Between a screw cap and an O-ring, this piece turns the cap's downward travel into an inward squeeze on a shaft seal. Heights are from the end face of the threaded neck below.

- O-ring 11.5 × 3, around an 11.6 mm sleeve that ends at 7.0, and on a 16.5 mm flange whose top is at 1.5.
- The cap's flat ceiling, with a 12 mm hole, is at 8.3 as set. First touch on the O-ring is 1 mm higher.
- From the set place it may go down 1.1 mm, then must stop on the neck's face, 15.1 to 21.4 mm across. It must bring the squeeze 0.5 mm inward on the way.
- It passes through the cap's thread, about 22.8 mm clear.
- The cap must slip on it, without grease, before the gasket turns in its 45° seat, mean diameter 13.8 mm.
- Cap thrust up to 400 N; -10 to +180 °C; outside the flask's contents.
- 3,000 a year.

The cap has to slide on this ring without grease, so I use PTFE. It stays out of the contents, which allows the black carbon-filled grade that creeps less. At 3,000 a year it is turned from rod.

The hollow cone stands 25° from the axis: 1.1 mm down moves it 1.1 × tan 25° = 0.5 mm inward. It is 18.7 mm across at the mouth and narrows to a 12.5 mm bore, which clears the sleeve. The ring is 7.2 mm high, so as set its lower face waits 1.1 mm above the neck. Cone and stop face are cut in one chucking, because their distance decides the squeeze at the stop.

The outside is 22 mm, to pass the cap's thread. A 1.5 mm chamfer narrows the top face to 19 mm and brings its friction radius to 8.1 mm. The gasket's seat acts at 6.9 / sin 45° = 9.7 mm, so at equal friction the cap slips first. At 400 N that face carries 2.6 MPa.

The model, in build123d:

```python
"""Pressure ring, mouth of the cone down.

z = 0 is its lower face, which as set is 1.1 mm above the neck's end face.
NECK_TOP, SEAT_Z and CAP_Z count from a level 61.5 mm below that end face.
"""

from math import cos, radians, tan
from build123d import *

EDGE = 0.2
NECK_TOP = 61.5
SEAT_Z = 54.5
HUB_H = 7.5
FLANGE_H = 1
SLEEVE_D = 11.6
CORD = 3
FLANGE_TOP = HUB_H + FLANGE_H
PRESSURE_D, PRESSURE_BORE, WEDGE_ANGLE = 22, 12.5, 65  # passes the cap's thread; its hollow cone drives the O-ring inward
PRESSURE_CHAMFER = 1.5  # narrows the face under the cap, so that it slips before the gasket does
SET_TRAVEL, TAKE_UP = 1, 1.1  # from first touching the O-ring to the set place, and on to the stop on the neck
CAP_Z = 48.5
CAP_H = 23.5
ROOF = 2.2
CEILING = CAP_H - ROOF


def slope(degrees):
    return tan(radians(degrees))


PRESSURE_Z = NECK_TOP + TAKE_UP
PRESSURE_H = CAP_Z + CEILING - PRESSURE_Z
WEDGE_RATIO = 1 + slope(WEDGE_ANGLE) + 1 / cos(radians(WEDGE_ANGLE))
CORD_R_SET = CORD / 2 - SET_TRAVEL / WEDGE_RATIO
WEDGE_D = round(SLEEVE_D + 2 * (SEAT_Z + FLANGE_TOP + CORD_R_SET * WEDGE_RATIO - PRESSURE_Z) / slope(WEDGE_ANGLE), 1)
WEDGE_H = (WEDGE_D - PRESSURE_BORE) / 2 * slope(WEDGE_ANGLE)


def corners(sketch, *points):
    """The sketch's vertices at these (radius, height) points."""
    return [sketch.vertices().sort_by_distance((r, z, 0))[0] for r, z in points]


hole, wedge, outside = (d / 2 for d in (PRESSURE_BORE, WEDGE_D, PRESSURE_D))
with BuildPart() as ring:
    with BuildSketch(Plane.XZ) as section:
        Polygon((wedge, 0), (outside, 0), (outside, PRESSURE_H), (hole, PRESSURE_H), (hole, WEDGE_H), align=None)
        chamfer(corners(section, (outside, PRESSURE_H)), PRESSURE_CHAMFER)
        chamfer(corners(section, (outside, 0), (hole, PRESSURE_H)), EDGE)
    revolve(axis=Axis.Z)

result = ring.part
```
